Two of these walls enclose the battery box in a toy robot's head and hold up its face; 100,000 are needed a year. With y measured rearward from the motor's axis and height from the deck, each stands on a 2 mm deck with openings 8 mm long and 1.8 mm wide at y = -14 and 24, and guides a box that runs from y = -27.5 to 40.5 and is 20 mm high, with three loose pen caps lying on it up to 30.4 mm. The 2 mm face, at y = -30 to -28, leans on each wall through an ear between heights of 20 and 32 mm with about 8.3 N rearward, a brow stands 3 mm before the face, and a removable 2 mm cross piece drops over the wall at y = 5, its own slot ending at a height of 25 mm.

Flat, light and 100,000 a year: 2 mm card on a steel-rule die, the same piece for left and right. It runs from y = -33 to 43 mm, which covers the box and ends level with the brow. At 32 mm high it stands 1.6 mm above the loose caps and closes off their ends.

The face's ear drops into an open slot, 12 mm deep and 1.9 mm wide. It is there to guide, so it pinches the 2 mm face by only 0.1 mm, half as much as a gripping slot. The push goes into the long stretch of board behind it: 8.3 N on 12 x 2 mm is 0.35 MPa. In front of the slot 3 mm of board remains, narrowing to 1.25 mm at the top edge, between the flared mouth and the rounded corner.

The cross piece sits in a notch 7 mm deep and 1.8 mm wide, down to the 25 mm height where its own slot ends. The two pieces lock, and still lift apart by hand.

Two tapered tabs, 8 mm wide and 2 mm long, grip the deck and end flush beneath it.

The part in build123d (millimetres):

```python
"""Head side. x runs from front to rear and is the brief's y; y here is the height from the deck. Sides and face are separate panels, as 2 mm card is apt to crack along a fold"""

from build123d import *

BOARD = 2
GRIP = 0.2
SNUG = 0.1
LEAD_IN = 0.8  # at the mouth of each slot and the tip of each tab
TAB = 8
WEB_LEAST = 3  # of board beside a slot
HEAD_H = 32
HEAD_FRONT, HEAD_REAR = -30, 43
HEAD_CORNER_R = 1
BROW_OUT = WEB_LEAST  # the brow and the sides' front edges stand this far before the face
EAR_H = 12
SIDE_TABS = (-14, 24)
YOKE_Y = 5
YOKE_LAP = 25


def lap_slot(depth, under=GRIP):
    """An open slot with a flared mouth at the origin; it runs in along +x."""
    half = (BOARD - under) / 2
    side = [(-1, half + LEAD_IN), (0, half + LEAD_IN), (LEAD_IN, half), (depth, half)]
    with BuildSketch(mode=Mode.PRIVATE) as slot:
        Polygon(*side, *[(x, -y) for x, y in reversed(side)], align=None)
    return slot.sketch


def tab(width, length=BOARD):
    """A tab with a tapered tip; its root is at the origin and it points along -y."""
    half = width / 2
    side = [(half, 0), (half, LEAD_IN - length), (half - LEAD_IN, -length)]
    with BuildSketch(mode=Mode.PRIVATE) as tongue:
        Polygon(*[(-x, y) for x, y in side], *reversed(side), align=None)
    return tongue.sketch


foot, yoke_slot, ear_slot = tab(TAB), lap_slot(HEAD_H - YOKE_LAP), lap_slot(EAR_H, SNUG)
with BuildPart() as side:
    with BuildSketch() as outline:
        with Locations((HEAD_FRONT - BROW_OUT, 0)):
            Rectangle(HEAD_REAR - HEAD_FRONT + BROW_OUT, HEAD_H, align=Align.MIN)
        fillet(outline.vertices().group_by(Axis.Y)[-1], HEAD_CORNER_R)
        with Locations([(y, 0) for y in SIDE_TABS]):
            add(foot)
        with Locations((YOKE_Y, HEAD_H)):
            add(yoke_slot, rotation=-90, mode=Mode.SUBTRACT)
        with Locations((HEAD_FRONT + BOARD / 2, HEAD_H)):
            add(ear_slot, rotation=-90, mode=Mode.SUBTRACT)
    extrude(amount=BOARD)

result = side.part
```
